Grippers bolt to this part at the end of a 150 kg foundry robot, to ISO 9409-1-160-11-M12. Behind it turns a reducer's output, a 132 mm hub whose face lies 28 mm behind the tool face. That face has twelve M8 threads, 14 mm deep, on a 59 mm radius, in three groups of four centred at 60°, 180° and 300° from the tool's pin hole, 15° apart. An 8 mm pin stands 8 mm out of it at 60° on a 46 mm radius, and an open 26 mm centre holds gear oil that must not escape. The reducer's fixed case begins 5.5 mm behind the hub's face. From 21 mm behind the tool face, nothing may pass 95 mm radius. A curved zero plate of 88 mm inner radius is screwed on 23 mm behind the tool face, with M8 and M6 at ±10.5°. Torque peaks at 1,180 N m, in spray. Plan 1,200 a year.

Twelve M8 at 35 N m hold 12 × 21.9 kN × 0.1 × 59 mm = 1,550 N m by friction, above the 1,180 N m peak. The pin therefore only clocks the flange, and sits in a slot that is long in the radial direction, so it can't fight the pilot.

A 132 mm recess, 4 mm deep, centres the flange on the hub and leaves 1.5 mm to the fixed case. The M8 heads sink into 14 mm counterbores between the tool's 100 mm pilot and its M12 holes. Those holes stay blind in 32 mm of steel. An O-ring groove 1.5 mm deep, from 60 mm diameter outward, squeezes a 2 mm cord by 25 % and shuts in the oil.

Only the first 10 mm have the full 200 mm diameter; behind that a 176 mm hub carries the zero plate.

It is turned from 42CrMo4 from both sides, milled and drilled. Both pilots are ground, and nickel plating resists the spray.

CAD program (CadQuery, mm):

```python
"""Tool flange."""

import math
import cadquery as cq


def polar(r, angle, x=0, y=0):
    return x + r * math.cos(math.radians(angle)), y + r * math.sin(math.radians(angle))


def circle_of(r, count, start=0):
    return [polar(r, start + 360 * k / count) for k in range(count)]


tap_tool = (12, 1.75, 18, 22)  # d, pitch, thread, drill
free = {4: 4.5, 6: 6.6, 8: 9, 12: 13.5}  # clearance holes
drill_point = 140
pilot_play = 0.03
edge_chamfer, edge_break = 0.5, 0.3  # on cut edges that a hand meets
o_ring_deep = 1.5
o_ring_wide = 2.7
flange_d, flange_rim, flange_hub, flange_long = 200, 10, 176, 32
tool_pilot, tool_pilot_deep, tool_circle, tool_pin, tool_pin_deep = 100, 8, 160, 12, 15
flange_recess, flange_bore, flange_bore_deep, flange_o_ring = 4, 14, 9, 60
flange_pin, flange_pin_deep, flange_pin_slot, flange_pin_r, flange_pin_angle = 8, 9, 10, 46, 60  # the pin only clocks
flange_pin_at = polar(flange_pin_r, flange_pin_angle)
zero_z = -23
zero_screws = [(10.5, (8, 1.25, 11, 14)), (-10.5, (6, 1, 11, 14))]  # angle from the pin hole
reducer_hub = 132
flange_screws = [polar(59, post + step) for post in (60, 180, 300) for step in (-22.5, -7.5, 7.5, 22.5)]
tool_holes = circle_of(tool_circle / 2, 12)[1:]


def turned(profile):
    """A body of revolution about z from its half section (radius, z)."""
    return cq.Workplane("XZ").polyline(profile).close().revolve(360, (0, 0), (0, 1)).val()


def ring(bore, outside, z0, z1):
    return turned([(bore / 2, z0), (outside / 2, z0), (outside / 2, z1), (bore / 2, z1)])


def point_depth(d):
    return d / 2 / math.tan(math.radians(drill_point / 2))


def core_d(d, pitch):
    return round(d - pitch + 0.01, 1) if d < 12 or pitch < 1.75 else 10.2


def drilled(d, deep, above=0.5):
    return turned([(0, above), (d / 2, above), (d / 2, -deep), (0, -deep - point_depth(d))])


def tapped(d, pitch, thread, drill, above=0.5):
    core = core_d(d, pitch) / 2
    return turned([(0, above), (d / 2, above), (d / 2, -thread), (core, -thread), (core, -drill), (0, -drill - point_depth(2 * core))])


def countersink(d, size=edge_chamfer):
    """The chamfer at a hole's mouth."""
    return turned([(0, size), (d / 2 + 2 * size, size), (d / 2 - size, -2 * size), (0, -2 * size)])


flange_floor = flange_recess - flange_long
flange_outside = [(flange_d / 2 - 1, 0), (flange_d / 2, -1), (flange_d / 2, 1 - flange_rim), (flange_d / 2 - 1, -flange_rim), (flange_hub / 2, -flange_rim),
                  (flange_hub / 2, 1.5 - flange_long), (flange_hub / 2 - 1.5, -flange_long)]
flange_back = [(reducer_hub / 2 + 0.5, -flange_long), (reducer_hub / 2, 0.5 - flange_long), (reducer_hub / 2, flange_floor), (0, flange_floor)]
flange_front = [(tool_pilot / 2 + 0.5, 0), (tool_pilot / 2, -0.5), (tool_pilot / 2, -tool_pilot_deep), (0, -tool_pilot_deep)]


def zero_plane(angle, r):
    return cq.Plane(origin=(*polar(r, angle), zero_z), xDir=(0, 0, 1), normal=(*polar(1, angle), 0))


tool_thread = tapped(*tap_tool)
tool_thread_mouth = countersink(tap_tool[0])
screw_mouth = countersink(flange_bore, edge_break)

flange = (
    cq.Workplane(obj=turned([*flange_outside, *flange_back, *reversed(flange_front)]))
    .cut(ring(flange_o_ring, flange_o_ring + 2 * o_ring_wide, flange_floor - 1, flange_floor + o_ring_deep))
    .pushPoints(tool_holes)
    .cutEach(lambda loc: tool_thread.moved(loc), True)
    .pushPoints(tool_holes)
    .cutEach(lambda loc: tool_thread_mouth.moved(loc), True)
    .cut(drilled(tool_pin, tool_pin_deep).translate(cq.Vector(tool_circle / 2, 0, 0)))
    .cut(countersink(tool_pin).translate(cq.Vector(tool_circle / 2, 0, 0)))
    .pushPoints(flange_screws)
    .cboreHole(free[8], flange_bore, flange_bore_deep)
    .pushPoints(flange_screws)
    .cutEach(lambda loc: screw_mouth.moved(loc), True)
)

pin_slot = (
    cq.Workplane("XY", origin=(0, 0, flange_floor))
    .pushPoints([flange_pin_at])
    .slot2D(flange_pin_slot, flange_pin + pilot_play, flange_pin_angle)
    .extrude(flange_pin_deep)
)
flange = flange.cut(pin_slot)

for angle, tap in zero_screws:
    flange = flange.cut(tapped(*tap).moved(zero_plane(angle, flange_hub / 2).location))

result = flange
```
